Needed: 300 a year of the large gear in the first stage of a robot's base drive. It slides onto a hollow reducer input of 120 mm diameter, up to a 125 mm shoulder; the seat is 38 mm long and ends at a circlip groove, and a key 14 mm wide and 34 mm long, with round ends, stands 3.5 mm out of it. The driving pinion has 24 teeth of module 2.5 and 20° pressure angle, its axis is 160 mm away, and its teeth run from 7 to 39 mm above the shoulder. The motor can put up to 455 N m into this gear for a moment and 152 N m steadily, at up to 680 rpm in both directions. It runs in grease in a round chamber of 276 mm.

The centre distance fixes the count: 2 x 160 / 2.5 - 24 = 104 teeth, a ratio of 4.33. Their tips reach 265 mm, which leaves 5.5 mm to the chamber's wall.

The teeth are 28 mm wide, from 10 to 38 mm above the shoulder, so the pinion overlaps them at both ends. The peak force is 455 / 0.13 = 3,500 N, a light load for this width in case-hardened 16MnCr5. Below the teeth a 150 mm hub fills the first 10 mm of the seat, so the gear is held between shoulder and circlip over its full 38 mm.

The blank is turned, then hobbed, broached for the key and hardened. The bore is ground afterwards, because hardening moves it. The teeth are superfinished, not ground, so they are cut 0.1 mm thin to keep the mesh from running tight. The key's flank sees about 108 MPa at the peak.

The part in CadQuery (millimetres):

```python
"""Centre gear."""

import math
import cadquery as cq

EDGE = 0.5  # lead-in chamfer of turned pieces
BACKLASH = 0.1
PRESSURE_ANGLE = 20
SWIVEL_KEY = (14, 3.5, 3.8)  # width, height over the shaft, depth in the hub
CENTRE_TEETH = (2.5, 104, 10, 38)  # module, count, start, end
CENTRE_GEAR = (0, [(150, 10), (265, 38)], [(120, 38)])  # a turned shape: start, then outside and inside as rows of (diameter, up to z)


def lathe(shape):
    start, ((hub, step), (rim, top)), ((bore, _),) = shape
    profile = [
        (hub / 2 - EDGE, start),
        (hub / 2, start + EDGE),
        (hub / 2, step),
        (rim / 2 - EDGE, step),
        (rim / 2, step + EDGE),
        (rim / 2, top - EDGE),
        (rim / 2 - EDGE, top),
        (bore / 2 + EDGE, top),
        (bore / 2, top - EDGE),
        (bore / 2, start + EDGE),
        (bore / 2 + EDGE, start),
    ]
    return cq.Workplane("XZ").polyline(profile).close().revolve(360, (0, 0, 0), (0, 1, 0))


def hub_keyway(bore, z0, z1, width, depth):
    return (
        cq.Workplane("XY", origin=(0, 0, z0))
        .box(bore / 2 + depth, width, z1 - z0, centered=(False, True, False))
    )


def gap_flank(module, count, backlash, tip=1.2):
    """One flank of an involute tooth gap that is centred on +x, from the root up."""
    angle = math.radians(PRESSURE_ANGLE)
    pitch = module * count / 2
    base, root, top = pitch * math.cos(angle), pitch - 1.25 * module, pitch + tip * module
    involute = lambda a: math.tan(a) - a
    half = lambda r: math.pi / (2 * count) + backlash / (2 * pitch) - involute(angle) + involute(math.acos(min(base / r, 1)))
    low = max(base, root + 0.2 * module)
    return [(r * math.cos(half(r)), r * math.sin(half(r))) for r in (root, low, (low + top) / 2, top)]


def tooth_gaps(teeth, backlash=BACKLASH):
    """All gaps of a spur gear that has a tooth on +x."""
    module, count, start, end = teeth
    flank = gap_flank(module, count, backlash)
    root, low, middle, top = flank
    other = [(x, -y) for x, y in flank]
    gap = (
        cq.Workplane("XY", origin=(0, 0, start))
        .moveTo(*other[1])
        .lineTo(*other[0])
        .lineTo(*root)
        .lineTo(*low)
        .threePointArc(middle, top)
        .lineTo(*other[3])
        .threePointArc(other[2], other[1])
        .close()
        .extrude(end - start)
        .val()
    )
    return (
        cq.Workplane("XY")
        .polarArray(0, 180 / count, 360, count)
        .eachpoint(lambda loc: gap.moved(loc))
    )


start, _, [(bore, top)] = CENTRE_GEAR
result = (
    lathe(CENTRE_GEAR)
    .cut(tooth_gaps(CENTRE_TEETH))
    .cut(hub_keyway(bore, start, top, SWIVEL_KEY[0], SWIVEL_KEY[2]))
)
```
